A 34-tooth steel wheel, 1.5 mm thick, is pressed onto the upper end of this pinion, which drives the next wheel in a steering servo. Heights are from the underside of the pressed-on wheel. The driven wheel has 39 unshifted teeth of module 0.3, 20°, and lies from 0.3 to 2.4 mm below, at 8.7 mm centres. Both turn in grease, this one freely on a fixed 2 mm pin at up to 870 rpm, with 0.14 N·m at stall. On the same pin another gear ends 2.7 mm below, and a fixed thrust face stands 1.8 mm above. Play here reaches the steering. 20,000 a year are required.

Centres of 8.7 mm take 58 teeth, so the pinion gets 19. That is above the undercut limit of 17, and no profile shift is needed. Its larger radius also keeps the tooth force to 0.14 / 0.00285 = 49 N.

The steel is 16MnCr5, hobbed and case hardened for those 49 N. The bore is reamed to 2.02 mm, because looseness on the pin shows up at the steering.

Whole teeth run 2.65 mm down, past both faces of the driven wheel, and stop 0.05 mm short of the gear below. Above them the same teeth continue as a 1.6 mm stub, ground to the 5.7 mm pitch circle. The stub keys and centres the wheel and stands 0.1 mm out of it, so that the hard end meets the thrust face.

CAD program (build123d, mm):

```python
"""Third pinion, drawn upside down: z = 0 is the underside of the pressed-on wheel, and +z points down in the servo.

The z in Gear is a height above the servo's underside instead."""

from math import acos, cos, degrees, pi, radians, sin, tan
from typing import NamedTuple
from build123d import *

class Gear(NamedTuple):
    module: float
    teeth: int
    shift: float
    z: float  # underside of the teeth
    width: float
    bore: float
    backlash: float = 0.02  # by which its teeth are thinned

    @property
    def pitch_r(self):
        return self.module * self.teeth / 2

    @property
    def tip_r(self):
        return self.pitch_r + self.module * (1 + self.shift)

    @property
    def root_r(self):
        return self.tip_r - 2.25 * self.module

    @property
    def top(self):
        return self.z + self.width


FINE = 0.3
SHIFT = 0.3
PRESSURE_ANGLE = 20
PIN_D = 2
SLOW_PLAY = 0.02
PINION_3 = Gear(FINE, 19, 0, 19.45, 2.65, PIN_D + SLOW_PLAY)
WHEEL_3 = Gear(FINE, 34, -SHIFT, PINION_3.top, 1.5, 5.1)
STUB_PROUD = 0.1
STUB_CHAMFER = 0.3
EDGE_BREAK = 0.1


def polar(centre, radius, angle):
    return centre[0] + radius * cos(radians(angle)), centre[1] + radius * sin(radians(angle))


def teeth_plan(gear):
    """Involute teeth; the first points along +x."""
    alpha = radians(PRESSURE_ANGLE)
    base_r = gear.pitch_r * cos(alpha)
    thickness = gear.module * (pi / 2 + 2 * gear.shift * tan(alpha)) - gear.backlash

    def half_angle(r):
        roll = acos(min(base_r / r, 1))
        return degrees(thickness / (2 * gear.pitch_r) + tan(alpha) - alpha - tan(roll) + roll)

    start_r = max(base_r, gear.root_r)
    radii = [start_r + (gear.tip_r - start_r) * k for k in (0, 0.15, 0.4, 0.7, 1)]
    step = 360 / gear.teeth
    with BuildSketch(mode=Mode.PRIVATE) as plan:
        with BuildLine():
            for k in range(gear.teeth):
                rise, fall = ([polar((0, 0), r, k * step + s * half_angle(r)) for r in radii] for s in (-1, 1))
                foot, heel, next_foot = (polar((0, 0), gear.root_r, n * step + s * half_angle(start_r)) for n, s in ((k, -1), (k, 1), (k + 1, -1)))
                if start_r > gear.root_r:
                    Line(foot, rise[0])
                    Line(fall[0], heel)
                Spline(rise)
                RadiusArc(rise[-1], fall[-1], -gear.tip_r)
                Spline(fall)
                RadiusArc(heel, next_foot, -gear.root_r)
        make_face()
    return plan.sketch


def half_section(corners, base=0.0):
    """Half of a round piece's section, from (diameter, height) corners; base is the height of its origin."""
    with BuildSketch(Plane.XZ, mode=Mode.PRIVATE) as half:
        with BuildLine():
            Polyline([(d / 2, z - base) for d, z in corners], close=True)
        make_face()
    return half.sketch


gear = PINION_3
seat_l = WHEEL_3.width

stub_d, whole_d, end = 2 * gear.pitch_r, 3 * gear.tip_r, -seat_l - STUB_PROUD
blank = [(0, end), (2 * (gear.root_r - EDGE_BREAK / 2), end), (stub_d, end + STUB_CHAMFER), (stub_d, 0), (whole_d, 0), (whole_d, gear.width), (0, gear.width)]
with BuildPart() as part:
    extrude(Pos(0, 0, end) * teeth_plan(gear), gear.width - end, dir=(0, 0, 1))
    revolve(half_section(blank), Axis.Z, mode=Mode.INTERSECT)
    with Locations(Plane((0, 0, end), z_dir=(0, 0, -1))):
        CounterSinkHole(gear.bore / 2, gear.bore / 2 + EDGE_BREAK, counter_sink_angle=90)

result = part.part
```
